- Outer backing plate under the thin plastic floor of a survey drone. It spreads the pressure of landing gear and payload posts, so that the floor isn't crushed.
- Datum: the centre of the floor, whose flat is 236.9 mm across.
- Twelve M5 bolts pass through at radii 80 and 110, every 60° from bearing 0. Eight are screwed into the leg fittings; the four at bearings 0 and 180 end in nuts on this plate, 8 mm across flats.
- Two leg fittings press on it from below, each with a face of 142 x 20 mm centred at y = ±82. A landing pushes each up with about 1 kN.
- Four payload posts, 8 mm across flats, M4, on a 100 mm square; their pull of 180 N passes on to a metal plate above the floor.
- Also through it: M3 at (±39, ±22.5), M12 fittings at (0, −61) and (0, −103), an 8 mm hole at (0, 61).
- Outdoors: rain, wet grass, grit. 200 a year.

The plate works as a large washer: the metal above the floor takes the pull, and this one takes pressure. A landing's is low, 1000 N on 142 x 20 mm or 0.35 MPa on average, so I choose phenolic laminate 2.5 mm thick, light and free from rust. It is drilled and routed from flat plate, without tooling.

The four nuts press far harder. Tightened to 2 kN, a bare M5 nut, whose face is 7 mm across round a 5.5 mm hole, puts 136 MPa on the laminate. That is over half of the 230 MPa or so that it bears flatwise, and it would creep and let the bolt go slack. As drawn the nuts have no washers; each must get one 10 mm across, which brings the pressure down to 37 MPa.

It is 234 mm across, which keeps its edge on the floor's flat and leaves 4 mm outside the outermost bolt holes.

Where nothing presses, material goes. A 78 mm window opens the middle and leaves 4 mm beside the M3 holes. Four openings of 36 x 28 mm with 12 mm corners lie at bearings 22, 158, 202 and 338, between the two leg fittings. The bands under both fittings stay whole but for their bolt holes.

The part in OpenSCAD (millimetres):

```openscad
// Belly plate. z = 0 is its lower face; the floor lies on its upper face, at z = 2.5.

$fn = 96;

function polar(radius, angle) = [radius * cos(angle), radius * sin(angle)];
function corners(x, y) = [[x, y], [-x, y], [-x, -y], [x, -y]];

M3_CLEAR = 3.4;
M4_CLEAR = 4.5;
M5_CLEAR = 5.5;
ARMS = 6;
BEARINGS = [for (k = [0 : ARMS - 1]) 360 / ARMS * k];
DECK_T = 2.5;
RIB_BOLTS = [80, 110];
BELLY_R = 117;
BELLY_WINDOW = 78;
PAYLOAD_HOLES = corners(50, 50);
VENT_AT = [0, -61];
PAYLOAD_SOCKET_AT = [0, -103];
GROMMET_AT = [0, 61];
PANEL_FITTINGS = [VENT_AT, PAYLOAD_SOCKET_AT];
PANEL_HOLE = 12.2;
GROMMET_HOLE = 8;
BOARD_HOLES = corners(39, 22.5);
FLOOR_BOLTS = [for (bearing = BEARINGS, radius = RIB_BOLTS) polar(radius, bearing)];  // the leg fittings hang on those at bearings 60, 120, 240 and 300

module rounded_rectangle(x, y, r) {
    offset(r = r)
        square([x - 2 * r, y - 2 * r], center = true);
}

module holes(d, points) {
    for (p = points)
        translate(p)
            circle(d = d);
}

linear_extrude(height = DECK_T)
    difference() {
        circle(r = BELLY_R, $fn = 360);
        circle(d = BELLY_WINDOW, $fn = 180);
        for (b = [22, 158, 202, 338])
            rotate(b)
                translate([84, 0])
                    rounded_rectangle(36, 28, 12);
        holes(M5_CLEAR, FLOOR_BOLTS);
        holes(M4_CLEAR, PAYLOAD_HOLES);
        holes(M3_CLEAR, BOARD_HOLES);
        holes(PANEL_HOLE, PANEL_FITTINGS);
        holes(GROMMET_HOLE, [GROMMET_AT]);
    }
```
